- This cover closes the cooling duct in a blower's holder and keeps water on the flange away from the motor.
- Datum: shaft axis, and the holder's seat as height 0; x along the duct.
- Holder: recess 39 wide, ending at x 100. Hook slot 12.6 wide, x 97.3 to 99.9, with a catch facing down at -5. A well 14.6 wide starts at x 68.2. Pilot holes for 2.9 screws at radius 49, 156° and 300° from x. Openings to close: the duct, 33 wide to x 97, and the room round the motor, which reaches radius 48.7.
- Scroll: a 10 mm screw boss passes through at x 86.5. Two openings, 15 x 9, at x 91, y ±13, supply air; enter them by reaching height 4 or more.
- Motor: 73 across, up to height 21, moving on rubber. A rubber ring round it, section 4.1 x 8, needs 10 to 20% radial squeeze and a stop above it at height 10.
- Wheel spins above: height 9.5 at radius 64 to 75, 14.5 at 54 to 64, rising steeply inward.
- 200,000 a year; -30 to 70 °C, wet.

The cover is a 2 mm polypropylene plate with a collar, moulded without slides. The collar stands 20 mm above the seat, which the steep rise of the wheel's underside allows, and keeps water on the plate from the motor. Its bore tapers from 80.2 to 80 mm, squeezing the rubber ring by 12 to 15%. An inner lip at height 10 stops the ring and clears the motor by 1.5 mm. Four thin gussets brace the collar on the duct's side.

Two raised mouths, 12 x 6 mm inside, reach height 5 and enter the scroll's openings. Water standing deeper than 3 mm on the plate would run into them, which is the price of taking air there.

The far end is held by a 12 mm wide hook with a 0.8 mm barb and a 21° lead-in. A small peg in the well stops the plate from sliding inward and freeing the hook. Two screws hold the round end, and an 11 mm hole passes the scroll's boss.

The part in CadQuery (millimetres):

```python
"""Duct cover."""

import math
import cadquery as cq

WALL = 2
DRAFT = 1
FINE_DRAFT = 0.5
FLANGE_Z = 66
RIB_T = 1.3
BOLT_R = 86.5
BOLT_D = 5.5
FORK_X = 68
PAD_W = 43
PAD_END = 102
COVER_R, COVER_PLAY, COLLAR_R, COLLAR_TOP, LIP_Z = 53, 0.2, 42, 86, 76
COVER_END, COVER_TOP = PAD_END - WALL - COVER_PLAY, FLANGE_Z + WALL
COVER_SCREW_R, COVER_SCREWS, COVER_SCREW_D = 49, (156, 300), 2.9  # over the holder's pilot holes, in degrees from the duct
MOUTH_X, MOUTH_Y, MOUTH, MOUTH_TOP = 91, 13, (12, 6), 71
HOOK_W = 12
HOOK_T = 1
HOOK_BARB = 0.8
CATCH_Z = 61
GUSSET_Y = (-18, -9, 9, 18)
YOKE_T = 2
BORE_R = 32
YOKE_R = BORE_R + YOKE_T
FLUX_T = 2.5


def turned(points):
    """The upright outline through (x, z), turned about the z axis."""
    return cq.Workplane("XZ").polyline(points).close().revolve(360, (0, 0, 0), (0, 1, 0))


def fin(points, thick, root, tip):
    """A rib of that upright outline, thick at the height root and tapering toward the height tip."""
    plate = cq.Workplane("XZ").polyline(points).close().extrude(thick, both=True)
    taper = cq.Workplane("XY", origin=(0, 0, root)).rect(2 * PAD_END, thick).extrude(tip - root, taper=FINE_DRAFT)
    return plate.intersect(taper)


def make_duct_cover():
    """Closes the duct and the holder's room round the motor; its collar holds the rubber ring and keeps water off the motor. The duct lies along +x; the holder's seat, the brief's height 0, is at z 66."""
    bore, lip = COLLAR_R - WALL, YOKE_R + FLUX_T + 1.5
    tongue = (
        cq.Workplane("XY", origin=(COVER_END / 2, 0, FLANGE_Z))
        .rect(COVER_END, PAD_W - 2 * (WALL + COVER_PLAY))
        .extrude(WALL)
        .edges("|Z")
        .fillet(2)
    )
    cover = cq.Workplane("XY", origin=(0, 0, FLANGE_Z)).circle(COVER_R).extrude(WALL).union(tongue)

    collar = turned([(0, COVER_TOP), (COLLAR_R + 0.3, COVER_TOP), (COLLAR_R, COLLAR_TOP), (0, COLLAR_TOP)])
    cover = cover.union(collar.faces(">Z").edges().fillet(0.8))

    gusset = fin(
        [(30, COVER_TOP), (COVER_R + 4, COVER_TOP), (COLLAR_R + 1, LIP_Z + WALL), (30, LIP_Z + WALL)],
        RIB_T, COVER_TOP, COLLAR_TOP,
    )
    for y in GUSSET_Y:
        cover = cover.union(gusset.translate((0, y, 0)))

    cover = cover.cut(turned([
        (0, FLANGE_Z), (bore + 0.8, FLANGE_Z), (bore + 0.1, COVER_TOP), (bore, LIP_Z), (lip, LIP_Z),
        (lip, LIP_Z + WALL), (bore, LIP_Z + WALL), (bore + 0.15, COLLAR_TOP), (0, COLLAR_TOP),
    ]))

    # raised mouths, which tap the scroll's air
    rims = (
        cq.Workplane("XY", origin=(MOUTH_X, MOUTH_Y, COVER_TOP))
        .rect(MOUTH[0] + 2 * 1.3, MOUTH[1] + 2 * 1.3)
        .extrude(MOUTH_TOP - COVER_TOP)
        .edges("|Z")
        .fillet(1.5 + 1.3)
        .mirror("XZ", union=True)
    )
    mouths = (
        cq.Workplane("XY", origin=(MOUTH_X, MOUTH_Y, FLANGE_Z))
        .placeSketch(cq.Sketch().rect(*MOUTH).vertices().fillet(1.5))
        .extrude(MOUTH_TOP - FLANGE_Z, taper=DRAFT)
        .mirror("XZ", union=True)
    )
    cover = cover.union(rims).cut(mouths)

    # a peg in the holder's well, which keeps the hook under its catch, and the hook with a lead-in of 21 degrees
    peg = cq.Workplane("XY", origin=(FORK_X + 1.5, 0, FLANGE_Z - WALL)).circle(1.2).extrude(WALL)
    hook = (
        cq.Workplane("XZ", origin=(COVER_END, HOOK_W / 2, 0))
        .polyline([
            (0, FLANGE_Z), (-HOOK_T, FLANGE_Z), (-HOOK_T, CATCH_Z - 3), (-0.1, CATCH_Z - 3),
            (HOOK_BARB, CATCH_Z - 0.7), (HOOK_BARB, CATCH_Z - 0.1), (0, CATCH_Z - 0.1),
        ])
        .close()
        .extrude(HOOK_W)
    )
    cover = cover.union(peg).union(hook)

    screws = [
        (COVER_SCREW_R * math.cos(math.radians(a)), COVER_SCREW_R * math.sin(math.radians(a)))
        for a in COVER_SCREWS
    ]
    flange = cq.Workplane("XY", origin=(0, 0, FLANGE_Z))
    bolt_hole = flange.moveTo(BOLT_R, 0).circle(BOLT_D).extrude(WALL)
    screw_holes = flange.pushPoints(screws).circle(COVER_SCREW_D / 2 + 0.2).extrude(WALL)
    return cover.cut(bolt_hole).cut(screw_holes)


result = make_duct_cover()
```
